- Purpose: the moving latch that locks a relay socket to a DIN rail. Pressing the socket on must open it; a flat screwdriver frees it.
- Datum: x from the socket's middle (the seated rail, 35 wide, has its own middle at x -0.25); y from the slider's own middle; z up from the mounting face.
- Rail lip: edge at x 17.25, 1 thick, seated at z 3.4. Up to 40 N pulls the lip against the latch.
- Track, in glass-filled nylon: lips 14.8 apart, z 0 to 1.6; grooves behind them 17.4 wide, up to z 3.4. The lips are notched at x 21.6 to 26.3 and end at x 32.
- Coil spring: 3.1 outside, 0.45 wire, 7 long in place, axis z 1.75. It bears on a fixed post, 3.6 wide, x 27.2 to 28.7, and pushes the latch toward the rail.
- Fixed tooth: 4 wide, x 33 to 34.8, down to z 1.85; it must end the pull after 2.4.
- The socket's end wall is at x 35.25.
- Yearly need: 500,000.

It slides on nylon under spring load, so I choose acetal for low friction, injection moulded.

The nose has a 45 degree ramp that reaches x 17.5, just past the rail's edge, so pressing down drives the slider back. Behind the tip, a grip face at x 16.9 meets the edge 0.35 mm early. That takes up the play and fixes the overlap at 1.1 mm. Under 40 N the nose sees at most 40 x 0.4 / (14.4 x 0.8² / 6) = 10 MPa.

Four lugs run behind the track's lips with about 1 mm of hold. They drop through the notches with the slider 3.5 mm out. The tooth, in its pocket, stops it at 2.4 mm, so it can't fall out in use. Shoulders at x 32 stop the return on the lips' ends.

The spring sits in a window on a 1.5 mm spigot. The screwdriver's slot is at x 36.3, just outside the end wall, which serves as the fulcrum.

The part in build123d (millimetres):

```python
"""Slider."""

from build123d import *

DRAFT, BLEND = 0.5, 0.4
LENGTH = 70.5
RAIL_Z = 3.4
LIP_SLOT = 1.2
WALL = 1.2
STOP_X, STOP_W, STOP_Z = (33, 34.8), 4, 1.85  # the tooth that ends the slider's pull
SLIDER_Z = (0.1, 3.25)
RUN = 0.2
TRAVEL = 2.4
NOSE_X, GRIP_X, RAMP = 15.8, 16.9, 1.7  # the rail's edge pushes the grip face out 0.35 against the spring
SHOULDER_X, BODY_Y, TAB_Y, LUG_Z = 32, 7.2, 8.5, 1.7
TAB = [(SHOULDER_X, BODY_Y), (SHOULDER_X, TAB_Y), (35.8, TAB_Y), (37.3, 7.1), (37.3, 5.7), (39.3, 2.7)]
LUGS = [(18.3, 22.6), (28.7, 33)]
RECESS_X, RECESS_Y, RECESS_W = (19, 33), 4.7, 3
PRY_X, PRY_SLOT, PRY_R, PRY_DEPTH = 36.3, (0.8, 6.6), 2.1, 2.2
WINDOW_X = (20.2, 28.9)
WINDOW_W = 4
SPRING_D, WIRE, SPRING_Z, SPIGOT_L = 3.1, 0.45, 1.75, 1.5
CUT = Mode.SUBTRACT


def span(middle, size):
    return middle - size / 2, middle + size / 2


def both_sides(offset):
    return offset, -offset


def drafted(plan, z, mode=Mode.ADD, lead=0):
    """Extrudes a plan from height z[0] up or down to z[1], narrowing by the draft; lead chamfers that end."""
    with BuildPart() as prism:
        extrude(plan.sketch, abs(z[1] - z[0]), taper=DRAFT)
        if lead:
            chamfer(prism.edges().group_by(Axis.Z)[-1], lead)
    add(Pos(Z=z[0]) * (prism.part if z[1] > z[0] else prism.part.mirror(Plane.XY)), mode=mode)


def block(x, y, z, mode=Mode.ADD, ends=1, across=(0,), lead=0):
    """A drafted block over the spans x and y, at each offset across; ends=2 repeats it, turned, at the other end."""
    with BuildSketch() as plan, PolarLocations(0, ends), Locations([(sum(x) / 2, sum(y) / 2 + offset) for offset in across]):
        Rectangle(abs(x[1] - x[0]), abs(y[1] - y[0]))
    drafted(plan, z, mode, lead)


low, high = SLIDER_Z
outline = [(NOSE_X, BODY_Y), *TAB]
with BuildPart() as slider:
    with BuildSketch(Plane.XY.offset(low)):
        Polygon(*[(x, -y) for x, y in outline], *outline[::-1], align=None)
    extrude(amount=high - low)
    draft(slider.faces().filter_by(Axis.Z, reverse=True), Plane.XY.offset(high), -DRAFT)
    fillet([e for e in slider.edges().group_by(Axis.Z)[-1] if e.center().X > LENGTH / 2], BLEND)
    # Nose: room for the rail's lip above, up to the face that grips its edge, and a lead-in below
    with BuildSketch(Plane.XZ):
        lip = RAIL_Z - LIP_SLOT
        Polygon((NOSE_X, lip), (GRIP_X, lip), (GRIP_X, high), (NOSE_X, high), align=None)
        Polygon((NOSE_X, low), (NOSE_X + RAMP, low), (NOSE_X, low + RAMP), align=None)
    extrude(amount=TAB_Y, both=True, mode=CUT)
    # Lugs drop through the base's notches and run behind its lips; the tab's shoulders rest on the lips' ends
    for lug in LUGS:
        block(lug, span(0, 2 * TAB_Y - 0.1), (high, LUG_Z))
    # Cored underside, and the spring's window
    block(RECESS_X, span(0, RECESS_W), (low, high - WALL), CUT, across=both_sides(RECESS_Y))
    block(WINDOW_X, span(0, WINDOW_W), (low, high), CUT)
    with BuildSketch(Plane.YZ.offset(WINDOW_X[0])), Locations((0, SPRING_Z)):
        Circle(SPRING_D / 2 - WIRE - 0.1)
    extrude(amount=SPIGOT_L, taper=5)
    # Pocket for a screwdriver
    with BuildSketch(Plane.XY.offset(high)), Locations((PRY_X, 0)):
        Circle(PRY_R)
        Rectangle(PRY_R, 2 * PRY_R, align=(Align.MAX, Align.CENTER), mode=CUT)
        Rectangle(*PRY_SLOT)
    extrude(amount=-PRY_DEPTH, mode=CUT)
    # Pocket for the shell's stop
    block((STOP_X[0] - TRAVEL, STOP_X[1] + RUN), span(0, STOP_W + 2 * RUN), (high, STOP_Z - RUN), CUT)

result = slider.part
```
